- First reduction, 2.5:1, between a servo motor and the screw of an injector.
- Datum: rear face of the bearing block; distances run backward from it.
- Driving pinion: hardened steel, module 1.5, 20 teeth, 20 degrees, toothed from 5 to 18 mm, its axis 52.5 mm from this wheel's. It gives 1.27 N m, 1.6 at peak, at 3,070 rpm.
- Shaft: 12 mm, with a parallel key 4 mm wide and 14 long. A 33 mm shoulder on it stands at 17 mm.
- The shaft's bearing lies inside the block: its inner ring, 17 mm across, faces the wheel 4 mm in, behind a 24 mm hole. The wheel must hold the distance between shoulder and ring.
- Another gear turns beyond 18.5 mm.
- Grease, closed housing, many starts and stops. 150 a year.

The centre distance fixes the teeth: 2 x 52.5 / 1.5 = 70, less the pinion's 20, leaves 50. The tooth force is small, 1.27 N m / 15 mm = 85 N, so wear at speed decides the material. The wheel is C45, turned and hobbed, with hardened teeth and a ground bore.

The toothed rim is 12 mm wide and lies within the pinion's 13. Toward the block, a 23 mm hub ends 1 mm short of it. From there an 18 mm collar goes on through the 24 mm hole; its end is chamfered to 17 mm, so it touches only the bearing's inner ring. With 21 mm in all, the wheel fills the distance from shoulder to ring and needs no spacer.

The keyway is broached through the bore. Six 12 mm holes at 24 mm radius take out about 64 g, which the motor needn't speed up at each start.

The model, in CadQuery:

```python
"""Lay wheel. z = 0 is its face on the shaft's shoulder, 17 mm behind the bearing block; z runs toward the block."""

import math
import cadquery as cq

LEAD_IN = 0.5


def polar(r, angle):
    return (r * math.cos(math.radians(angle)), r * math.sin(math.radians(angle)))


BLOCK_Z = 78
LAY_BEARING = (12, 28, 8)
LAY_SHOULDER = 4
MODULE = 1.5
BACKLASH = 0.08
LAY_TEETH = 50
FACE = 12
LAY_WHEEL_Z = 61
GEAR_HUB_D = 25
LAY_WHEEL_L, LAY_COLLAR_D = BLOCK_Z + LAY_SHOULDER - LAY_WHEEL_Z, 17
LAY_WHEEL_HOLE_D = 12

KEYS = {12: (4, 2.5, 1.8), 14: (5, 3, 2.3), 15: (5, 3, 2.3)}  # DIN 6885: width, depth in the shaft, depth in the hub


def tip_d(module, teeth):
    return module * (teeth + 2)


def tooth_gap(module, teeth, face):
    """The gap between two involute teeth of 20 degrees, centred on +x."""
    pitch, involute = module * teeth / 2, lambda a: math.tan(a) - a
    base, root, tip = pitch * math.cos(math.radians(20)), pitch - 1.25 * module, pitch + module
    half = lambda r: math.degrees((math.pi * module / 2 + BACKLASH) / (2 * pitch) - involute(math.radians(20)) + involute(math.acos(min(base / r, 1))))
    radii = [root + (tip + 0.1 - root) * f for f in (0, 0.35, 1)]
    left, right = [[polar(r, side * half(r)) for r in radii] for side in (1, -1)]
    return (
        cq.Workplane("XY")
        .moveTo(*left[0])
        .threePointArc(left[1], left[2])
        .threePointArc((tip + 1, 0), right[2])
        .threePointArc(right[1], right[0])
        .threePointArc((root, 0), left[0])
        .close()
        .extrude(face)
    )


# Turned blank
wheel = (
    cq.Workplane("XY")
    .circle(tip_d(MODULE, LAY_TEETH) / 2)
    .extrude(FACE)
    .faces("|Z")
    .edges()
    .chamfer(0.3)
    .faces(">Z")
    .workplane(origin=(0, 0, 0))
    .circle((GEAR_HUB_D - 2) / 2)
    .extrude(LAY_WHEEL_L - 5 - FACE)
    .faces(">Z")
    .edges()
    .chamfer(LEAD_IN)
    .faces(">Z")
    .workplane(origin=(0, 0, 0))
    .circle((LAY_COLLAR_D + 1) / 2)
    .extrude(5)
    .faces(">Z")
    .edges()
    .chamfer(LEAD_IN)
    .faces(">Z")
    .workplane(origin=(0, 0, 0))
    .hole(LAY_BEARING[0])
    .edges(cq.selectors.RadiusNthSelector(0))
    .chamfer(0.3)
)

# One tooth is centred on +x.
gaps = (
    cq.Workplane("XY")
    .polarArray(0, 180 / LAY_TEETH, 360, LAY_TEETH)
    .eachpoint(tooth_gap(MODULE, LAY_TEETH, FACE).val())
)
wheel = wheel.cut(gaps)

# Hub keyway
key_width, _, key_depth = KEYS[LAY_BEARING[0]]
keyway = cq.Workplane("XY").box(
    LAY_BEARING[0] / 2 + key_depth, key_width, LAY_WHEEL_L, centered=(False, True, False)
)
wheel = wheel.cut(keyway)

# Holes in the web
holes = cq.Workplane("XY").polarArray(24, 30, 360, 6).circle(LAY_WHEEL_HOLE_D / 2).extrude(FACE)
wheel = wheel.cut(holes)

result = wheel
```
